This is the central lengthwise member of a floor module with two crank drives. Datum is its middle; both halves are alike.

It spans 740 mm between two end rails 20 mm high. At 75 and 170 mm either way, 6 mm cross plates meet its sides, flush with its top. At 139.3 and 204.5 mm either way, 10 mm round posts for the motor clamps pass down through it, leaning 3.5° lengthwise.

Nuts on the swinging cranks pass 13.8 mm from the centreline on both sides.

At worst the cross plates bring 1,500 N down at 170 and 855 N up at 75 on one half, with 675 N down and 385 N up on the other. 900 a year; indoor use.

The passing nuts leave under 28 mm of width, and the end rails are 20 mm high. So I stay with 20 × 20 × 2 mm tube and get the strength from the steel.

Resting on its ends, the rail carries 609 N at the loaded end. At the post hole 204.5 mm from the middle that makes about 101 N m. The hole takes 11.4 mm out of the top and bottom walls and leaves a section modulus of about 354 mm³, so the stress is 285 MPa. S235 would yield; S355 has a factor of about 1.2. The posts, once welded in, give some strength back, which I do not count.

The holes are 11.4 mm because a 10 mm post leaning 3.5° through 20 mm needs 11.2 mm. There are four, drilled straight in a jig. The ends are sawn square.

CAD program (OpenSCAD, mm):

```openscad
// Middle rail. It runs along X from one end at X = 0, so its middle is at X = 370; Y is vertical.

$fn = 96;
eps = 0.01;

TUBE = 20;
WALL = 2;
TUBE_R = 3;
MODULE_L = 780;
BASE_TOP = 84;
BASE_MID = BASE_TOP - TUBE / 2;
MOTOR_U = 85;
MOTOR_Z = 103;
MOTOR_TILT = 3.5;
CLAMPS = [56, 121];
POST_HOLE = 11.4;
POST_U = [for (back = CLAMPS) MOTOR_U + back / cos(MOTOR_TILT) - (MOTOR_Z - BASE_MID) * tan(MOTOR_TILT)];
MIDDLE_L = MODULE_L - 2 * TUBE;

module rounded_square(size, r) {
    offset(r = r)
        square(size - 2 * r, center = true);
}

module tube(length) {
    rotate([90, 0, 90])
        linear_extrude(length)
            difference() {
                rounded_square(TUBE, TUBE_R);
                rounded_square(TUBE - 2 * WALL, TUBE_R - WALL);
            }
}

module across_y(x, d) {
    translate([x, 0, 0])
        rotate([90, 0, 0])
            cylinder(d = d, h = TUBE + 2 * eps, center = true);
}

difference() {
    tube(MIDDLE_L);
    for (u = POST_U, side = [-1, 1])
        across_y(MIDDLE_L / 2 + side * u, POST_HOLE);
}
```
